- Datum: middle of a servo's base, z up. This part closes the gear room, mounts the servo and stops its output.
- Middle case, below z 16: tongues 9 × 0.5 × 0.5 mm, outer faces at y ±5.55. Four 1.2 mm thread-forming screws at (±9.75, ±4.55) end at z 19.8.
- Host: 23 × 12.5 mm opening, face at z 18.5, 2 mm screws at x ±13.9.
- Axis x −5.2: wheels of 9.87 mm (z 17.7–18.7) and 9.57 mm (21.4–24.6), 6.2 mm hub to 26.4, 7.02 mm bush at 26.6–28 (65 N), 4.98 mm journal to 28.8, arm from 29.4.
- Axis x 0.65: wheels up to 9.57 mm (16.5–20.9), 3.24 mm pinion to 24.7, 0.98 mm pin to 27.2 (about 40 N).
- Motor pinion: 2.94 mm, x 6.05, to z 18.3.
- Output's lug: ±17.4 degrees about −x, flanks 0.1 mm outside, radius to 4.785, z 24.6–26.4. Stop it at ±100 degrees, 57 N.
- 200,000 a year.

The wheels fill the width, so the walls are about 1 mm and are eased round the 9.87 mm wheel. Above a flat roof at z 22.7, only a 12 mm tower and a 5.8 mm lobe rise over the two axes, up to 28.6.

Polycarbonate is tough enough for the stop: the lug meets a shoulder on 2.0 mm², so 57 N makes 29 MPa. The shoulders are the ends of a sector cut above the output wheel. The bush seats at 7.0 mm under a 0.6 mm lip, and the pin in a blind socket in the lobe.

Moulded, the part splits at the mounting face. The wall between tower and lobe is thick, so the pin gate sits there, sunk 0.15 mm. The 2.5 mm tabs are cored 1.3 mm from below, with 1 mm rims. Each has a 2.1 mm hole, slotted to the tip. Screw pilots are 1.0 mm.

CAD program (CadQuery, mm):

```python
"""Top cover."""

import math
import cadquery as cq

CASE_L, CASE_W = 22.6, 12.2  # the covers, at their parting lines
CORNER_R, EDGE_R, INSIDE_R, ROOF_CHAMFER = 0.5, 0.25, 0.3, 0.15
WALL, SIDE_WALL, DRAFT = 1.0, 1.1, 0.5  # tower, roof, deck and floor; the sides of the case
UPPER_SEAM = 16.0
ROOF = 22.7
TOWER_TOP = 28.6
TOWER_D, LOBE_D, TOWER_BLEND = 12.0, 5.8, 0.2
GATE_X, GATE_D, GATE_WELL_D, GATE_WELL_DEPTH = -1.2, 0.7, 1.1, 0.15  # the top cover's pin gate, sunk in the tower's top
TONGUE_L, TONGUE_H, TONGUE_Y, TONGUE_PLAY = 9.0, 0.5, 5.55, 0.05  # locate the covers
TAB_SPAN, TAB_SEAT, TAB_T, TAB_CORNER_R = 32.0, 18.5, 2.5, 0.3
MOUNT_SPAN, MOUNT_D, MOUNT_SLOT = 27.8, 2.1, 1.2
POCKET_RIM, POCKET_DEPTH = 1.0, 1.3  # rims of 0.8 would not fill
SCREW_X, SCREW_Y = 9.75, 4.55
SCREW_PITCH = 0.4
CLEAR_D, PILOT_D, PILOT_TOP = 1.3, 1.0, ROOF - WALL
BOSS_R = 1.45
MODULE = 0.3
SHIFT = 0.55
WHEEL_2 = 32
PINION_3 = 8
OUTPUT_WHEEL = 31
TIP_RELIEF = 0.09  # off each pinion's diameter, for a land at the tips
PINION_1_L = 2.8
PINION_2_L = 3.6
PINION_3_L = 5.3
PIN_BORE = 1.0
RUNNING_PLAY = 0.02
END_PLAY, TIP_PLAY = 0.1, 0.14  # at each face of a gear, and between its tips and the case
LEAD_IN = 0.1
OUTPUT_X = -5.2
PIN_X = OUTPUT_X + MODULE * (OUTPUT_WHEEL + PINION_3) / 2
TRAVEL, OVERTRAVEL = 90, 10  # commanded each way from neutral, and on to the stop; the potentiometer's track ends at 105
PIN_D = PIN_BORE - RUNNING_PLAY
PIN_BOSS_H = 0.4
NOSE_H = 1.3
COLLAR_T = 0.3
GEAR_1_Z = UPPER_SEAM + PIN_BOSS_H + END_PLAY
GEAR_2_Z = UPPER_SEAM + NOSE_H + COLLAR_T + END_PLAY
GEAR_3_Z = GEAR_1_Z + PINION_1_L + END_PLAY
OUTPUT_Z = GEAR_2_Z + PINION_2_L + END_PLAY
LOBE_CEILING = GEAR_3_Z + PINION_3_L + END_PLAY
HUB_TOP = 5.0
OUTPUT_END_PLAY = 0.2  # between hub and bush
LUG_TEETH = 4
LUG_FLANK = 0.1
LUG_ANGLE = (LUG_TEETH - 1) * 180 / OUTPUT_WHEEL
SHOULDER_ANGLE = 180 - LUG_ANGLE - TRAVEL - OVERTRAVEL
BUSH_D = 7.0
BUSH_WAY_D = 7.1
ROOF_HOLE_D = 5.2
LIP_T = 0.6
BUSH_Z = OUTPUT_Z + HUB_TOP + OUTPUT_END_PLAY
SCREW_PLACES = [(sx * SCREW_X, sy * SCREW_Y) for sx in (-1, 1) for sy in (-1, 1)]


def lean(height):
    """What the draft takes off a face over that height."""
    return height * math.tan(math.radians(DRAFT))


def shift_of(teeth):
    return SHIFT if teeth <= PINION_3 else -SHIFT


def tip_d(teeth):
    return MODULE * (teeth + 2 + 2 * shift_of(teeth)) - (TIP_RELIEF if teeth <= PINION_3 else 0)


def drafted(bottom, top, z, height):
    """A prism from one level outline at height z to another above it."""
    return (
        cq.Workplane("XY", origin=(0, 0, z))
        .placeSketch(bottom, top.moved(cq.Location((0, 0, height))))
        .loft(ruled=True)
    )


def cone(x, y, z, bottom_r, top_r, height):
    return cq.Workplane(obj=cq.Solid.makeCone(bottom_r, top_r, height, cq.Vector(x, y, z)))


def turned(x, profile):
    """A solid turned about the upright axis at x, from (radius, z) points."""
    return cq.Workplane("XZ", origin=(x, 0, 0)).polyline(profile).close().revolve(360, (0, 0), (0, 1))


def rounded_prism(length, width, corner_r, height):
    """A rounded block on the level of the tabs' seat, which narrows away from it."""
    outline = cq.Sketch().rect(length, width).vertices().fillet(corner_r)
    return cq.Workplane("XY", origin=(0, 0, TAB_SEAT)).placeSketch(outline).extrude(height, taper=DRAFT)


def room_outline(inset, column_r, inside_r):
    """The inside of the case, with a column round each screw."""
    outer = ">X or <X or >Y or <Y"
    return (
        cq.Sketch()
        .rect(CASE_L - 2 * inset, CASE_W - 2 * inset)
        .rarray(2 * (SCREW_X + column_r), 2 * (SCREW_Y + column_r), 2, 2)
        .rect(4 * column_r, 4 * column_r, mode="s")
        .reset()
        .vertices(f"not ({outer})")
        .fillet(column_r)
        .reset()
        .vertices(outer)
        .fillet(inside_r)
        .reset()
    )


def tower_outline(inset, inside_r):
    """The tower over the output gear, and its lobe over the gear pin."""
    return (
        cq.Sketch()
        .push([(OUTPUT_X, 0)])
        .circle(TOWER_D / 2 - inset)
        .reset()
        .push([(PIN_X, 0)])
        .circle(LOBE_D / 2 - inset)
        .reset()
        .clean()
        .vertices(">Y or <Y")
        .fillet(inside_r)
        .reset()
    )


def drafted_tower(z, inset, height):
    taken = lean(height)
    return drafted(tower_outline(inset, INSIDE_R), tower_outline(inset + taken, INSIDE_R + taken), z, height)


def wedge_outline(half_angle, stock):
    """A wedge about +x, whose sides lie that much outside the two radii."""
    angle = math.radians(half_angle)
    apex = -stock / math.sin(angle)
    far_x, far_y = apex + TOWER_D * math.cos(angle), TOWER_D * math.sin(angle)
    return cq.Sketch().polygon([(apex, 0), (far_x, -far_y), (far_x, far_y), (apex, 0)])


def top_cover_skin():
    tower = drafted_tower(ROOF - WALL / 2, 0, TOWER_TOP - ROOF + WALL / 2)
    skin = (
        rounded_prism(CASE_L, CASE_W, CORNER_R, ROOF + TOWER_BLEND - TAB_SEAT)
        .faces(">Z")
        .edges()
        .chamfer(ROOF_CHAMFER + TOWER_BLEND)
        .union(rounded_prism(CASE_L, CASE_W, CORNER_R, UPPER_SEAM - TAB_SEAT))
        .union(tower)
    )
    # The roof is cut down round the tower, and leaves a blend at its foot that runs out in the chamfer
    inside = TAB_SPAN / 2 - WALL
    sky = (
        cq.Workplane("XY", origin=(0, 0, ROOF))
        .box(TAB_SPAN, TAB_SPAN, WALL, centered=(True, True, False))
        .cut(tower)
        .faces("<Z")
        .edges(cq.selectors.BoxSelector((-inside, -inside, ROOF - WALL), (inside, inside, ROOF + WALL)))
        .fillet(TOWER_BLEND)
    )
    skin = skin.cut(sky).faces(">Z").edges().fillet(EDGE_R)
    skin = skin.cut(
        cq.Workplane("XY", origin=(GATE_X, 0, TOWER_TOP))
        .circle(GATE_WELL_D / 2)
        .circle(GATE_D / 2)
        .extrude(-GATE_WELL_DEPTH)
    )
    # Tabs, each with a keyhole
    tabs = rounded_prism(TAB_SPAN, CASE_W, TAB_CORNER_R, TAB_T).faces(">Z").edges().chamfer(ROOF_CHAMFER)
    slot_l = TAB_SPAN - MOUNT_SPAN
    keyhole = cone(MOUNT_SPAN / 2, 0, TAB_SEAT, MOUNT_D / 2, MOUNT_D / 2 + lean(TAB_T), TAB_T).union(
        cq.Workplane("XY", origin=(MOUNT_SPAN / 2 + slot_l / 2, 0, TAB_SEAT + TAB_T))
        .rect(slot_l, MOUNT_SLOT)
        .extrude(-TAB_T, taper=DRAFT)
    )
    return skin.union(tabs).cut(keyhole).cut(keyhole.rotate((0, 0, 0), (0, 0, 1), 180))


tower_room_r, ceiling, seat_z, pilot_l = TOWER_D / 2 - WALL, ROOF - WALL, BUSH_Z + END_PLAY, PILOT_TOP - UPPER_SEAM
pocket_l, pocket_w = (TAB_SPAN - CASE_L) / 2 - POCKET_RIM, (CASE_W - MOUNT_D) / 2 - 2 * POCKET_RIM

room_lean = lean(ceiling - UPPER_SEAM)
room = drafted(
    room_outline(SIDE_WALL, BOSS_R, INSIDE_R),
    room_outline(SIDE_WALL + room_lean, BOSS_R + room_lean, INSIDE_R - room_lean),
    UPPER_SEAM,
    ceiling - UPPER_SEAM,
)
cover = top_cover_skin().cut(room).cut(drafted_tower(ceiling, WALL, LOBE_CEILING - ceiling))

# The walls are eased round wheel 2
cover = cover.cut(
    cq.Workplane("XY", origin=(OUTPUT_X, 0, UPPER_SEAM))
    .circle(tip_d(WHEEL_2) / 2 + TIP_PLAY)
    .extrude(GEAR_3_Z - UPPER_SEAM)
)

# The stop lug swings in a sector, whose two ends are the stops
swing_h = seat_z - LOBE_CEILING
swing_r = tower_room_r - 2 * lean(LOBE_CEILING - ceiling)
shoulder = drafted(
    wedge_outline(SHOULDER_ANGLE, -LUG_FLANK),
    wedge_outline(SHOULDER_ANGLE, -LUG_FLANK + lean(swing_h)),
    LOBE_CEILING,
    swing_h,
).translate((OUTPUT_X, 0, 0))
cover = cover.cut(cone(OUTPUT_X, 0, LOBE_CEILING, swing_r, swing_r - lean(swing_h), swing_h).cut(shoulder))

# The way to the bush's seat, the seat, the output's hole and the gear pin's upper socket
cover = cover.cut(
    turned(
        OUTPUT_X,
        [
            (0, LOBE_CEILING),
            (BUSH_WAY_D / 2, LOBE_CEILING),
            (BUSH_WAY_D / 2, seat_z),
            (BUSH_D / 2, seat_z + LEAD_IN),
            (BUSH_D / 2, TOWER_TOP - LIP_T),
            (ROOF_HOLE_D / 2 + lean(LIP_T), TOWER_TOP - LIP_T),
            (ROOF_HOLE_D / 2, TOWER_TOP),
            (0, TOWER_TOP),
        ],
    )
)
cover = cover.cut(
    turned(
        PIN_X,
        [
            (0, LOBE_CEILING),
            (PIN_D / 2 + 2 * LEAD_IN, LOBE_CEILING),
            (PIN_D / 2, LOBE_CEILING + 2 * LEAD_IN),
            (PIN_D / 2, TOWER_TOP - WALL),
            (0, TOWER_TOP - WALL),
        ],
    )
)
for x, y in SCREW_PLACES:
    cover = cover.cut(
        cone(x, y, UPPER_SEAM, PILOT_D / 2 + lean(pilot_l / 2), PILOT_D / 2 - lean(pilot_l / 2), pilot_l)
    ).cut(cone(x, y, UPPER_SEAM, CLEAR_D / 2, PILOT_D / 2, SCREW_PITCH))

# The rebates that take the tongues along both sides
cover = cover.cut(
    cq.Workplane("XY", origin=(0, 0, UPPER_SEAM))
    .rect(TONGUE_L + 2 * TONGUE_PLAY, 2 * (TONGUE_Y + TONGUE_PLAY))
    .extrude(TONGUE_H + TONGUE_PLAY)
)

# The tabs are cored from below
pocket = rounded_prism(pocket_l - 2 * lean(TAB_T), pocket_w, TAB_CORNER_R, POCKET_DEPTH)
pocket_x = (TAB_SPAN - 2 * POCKET_RIM - pocket_l) / 2
pocket_y = (CASE_W - 2 * POCKET_RIM - pocket_w) / 2
for sx in (-1, 1):
    for sy in (-1, 1):
        cover = cover.cut(pocket.translate((sx * pocket_x, sy * pocket_y, 0)))

result = cover
```
